A floor-washing robot has a welded steel frame with 30 mm square corner posts. This member joins the tops of two posts whose facing sides are 537 mm apart, and the same part must serve at the front and at the rear. Measured from the robot's centre line and down from the frame's top face, the front panel needs one M4 screw at 0 and 21.5 mm, and the rear panel two at ±90 and 13.5 mm; both panels lie flat on the outer face. Two cleats of the plastic cover stand on the top face at ±240 mm, 15 mm in from the outer face. They carry M5 nuts, so their screws must come from below. Staff may push the stranded robot with 300 N at mid-span. The hall is damp, and 120 are needed a year.

Flush panels, screws from below and one part for both ends decide the holes. I take S235 square tube, 30 × 30 × 2 mm, sawn to 537 mm and drilled, which matches the posts and welds to them.

At mid-span the push gives 300 × 537 / 4 = 40 N m. Even with the screw seat taken out of the wall there, the stress stays below 30 MPa.

A 2 mm wall is too thin for a good M4 thread, so the panel holes are 6 mm, countersunk to 9 mm, for flush rivet nuts. The front hole is in one side wall and the two rear holes in the opposite one. Each rail therefore carries both patterns and uses one.

For the cleats, the upper wall has 5.5 mm holes and the lower wall 10 mm holes. The M5 screw's 8.5 mm head passes the lower wall and bears on the upper one, so tightening doesn't crush the tube. Black paint protects it.

The model, in CadQuery:

```python
"""Top rail. The origin is the middle of the tube, 15 mm under the frame's top face; y runs along the rail, z up and -x to the robot's front. BODY_TOP and the screws' heights are measured from the floor."""

import cadquery as cq

HALF_W = 300
BODY_TOP = 470
SKIN = 1.5
FRONT_SCREW_Z = (108, 270, 447)
REAR_TOP_SCREW = (90, 455)
TUBE = 30
TUBE_WALL = 2
TUBE_R = 3
POST_Y = HALF_W - SKIN - TUBE / 2
FRAME_TOP = BODY_TOP - SKIN
RAIL_L = 2 * POST_Y - TUBE
TOP_RAIL_Z = FRAME_TOP - TUBE / 2
CLEAT_Y = 240
CLEAR = {3: 3.4, 4: 4.5, 5: 5.5, 6: 6.6, 8: 9, 10: 11}
RIVET_NUT = {4: (6, 9, 11.5, 5.5), 5: (7, 10, 13.5, 6)}  # hole, countersunk head, length, threaded length
SIDES = (-1, 1)


def tube(length, w=TUBE, h=TUBE, wall=TUBE_WALL, r=TUBE_R):
    """Hollow section along y, centred on the origin."""
    bore = cq.Workplane().box(w - 2 * wall, length, h - 2 * wall).edges("|Y").fillet(r - wall)
    return cq.Workplane().box(w, length, h).edges("|Y").fillet(r).cut(bore)


def make_top_rail():
    hole_d, head_d = RIVET_NUT[4][:2]
    cleat_points = [(0, s * CLEAT_Y) for s in SIDES]
    return (
        tube(RAIL_L)
        # Holes in the tube's wall for flush rivet nuts.
        .faces("<X")
        .workplane(origin=(0, 0, FRONT_SCREW_Z[-1] - TOP_RAIL_Z))
        .cskHole(hole_d, head_d, 90, depth=TUBE_WALL)
        .faces(">X")
        .workplane(origin=(0, 0, REAR_TOP_SCREW[1] - TOP_RAIL_Z))
        .pushPoints([(s * REAR_TOP_SCREW[0], 0) for s in SIDES])
        .cskHole(hole_d, head_d, 90, depth=TUBE_WALL)
        .faces(">Z")
        .workplane(origin=(0, 0, 0))
        .pushPoints(cleat_points)
        .hole(CLEAR[5], TUBE_WALL)
        .faces("<Z")
        .workplane(origin=(0, 0, 0))
        .pushPoints(cleat_points)
        .hole(10, TUBE_WALL)  # the screw's head passes, and bears on the upper wall
    )


result = make_top_rail()
```
